A battery and control electronics ride on the wearer's back in an upright printed box, and this lid closes its rear. Seen from the box's centre, the outside is 196 x 196 mm with 6 mm corners and 2 mm walls, 50 mm deep, with M3 threads at 92 mm each way in corner posts that reach 10.5 mm in from the outside. The battery, 88 x 74 mm, is centred 59 mm below the middle with its top 3.5 mm under the rim, and a 5 mm foam pad on the lid must hold it down. A computer and a motor driver give off heat in the upper half. It is used in rooms up to 30 °C, is opened for service, and five a year are made.

I split the lid by what lies beneath it. The lower half stays closed so that it can press the pad onto the battery, squeezing the foam by 1.5 mm. The upper half has 45 slots, 12 x 3 mm, where the warm air collects.

The plate is 2.4 mm thick, in PETG, which stands more warmth than PLA. It prints on its outer face, so the locating lips rise without support.

The lips are 2 mm high and run inside all four walls with 0.3 mm of play, stopping short of the corner posts. They place the lid, so the screw holes need not. Box and lid are separate prints and shrink unequally, so the M3 holes are 3.9 mm wide. Their play of 0.45 mm at each end takes up 0.9 mm over the 260 mm between diagonally opposite screws, about 0.35 %. The lips allow less where the box shrinks more than the lid: they bind at 0.6 mm over the 192 mm between the walls, about 0.3 %, and must then be filed to fit.

The part in CadQuery (millimetres):

```python
"""Box lid, centred on the box: y points up the wearer's back, z to the rear, and z = 0 is the box's rim."""

import cadquery as cq

LEAD_IN = 0.5
BOX_W = 196
BOX_H = 196
BOX_WALL = 2
BOX_CORNER = 6
LID_T, VENT_W, VENT_L, VENT_PITCH, VENTS = 2.4, 3, 12, 10, 15
LID_HOLE = 3.9  # M3, with room for the unequal shrinkage of lid and box
LID_SCREWS = [(x * (BOX_W / 2 - 6), y * (BOX_H / 2 - 6)) for x in (-1, 1) for y in (-1, 1)]

lid = (
    cq.Workplane("XY")
    .box(BOX_W, BOX_H, LID_T, centered=(True, True, False))
    .edges("|Z")
    .fillet(BOX_CORNER)
    .faces(">Z")
    .edges()
    .chamfer(LEAD_IN)
    .faces(">Z")
    .workplane(origin=(0, 0, 0))
    .pushPoints(LID_SCREWS)
    .hole(LID_HOLE)
    .faces(">Z")
    .workplane(origin=(0, 58, 0))
    .rarray(VENT_PITCH, VENT_L + 5, VENTS, 3)
    .slot2D(VENT_L, VENT_W, 90)
    .cutThruAll()
)

inside = (BOX_W - 2 * BOX_WALL - 2.6, BOX_H - 2 * BOX_WALL - 2.6)
lips = (  # lips locate it
    cq.Workplane("XY")
    .pushPoints([(-inside[0] / 2, 0), (inside[0] / 2, 0)])
    .rect(2, BOX_H - 30)
    .pushPoints([(0, -inside[1] / 2), (0, inside[1] / 2)])
    .rect(BOX_W - 30, 2)
    .extrude(-2)
)

result = lid.union(lips)
```
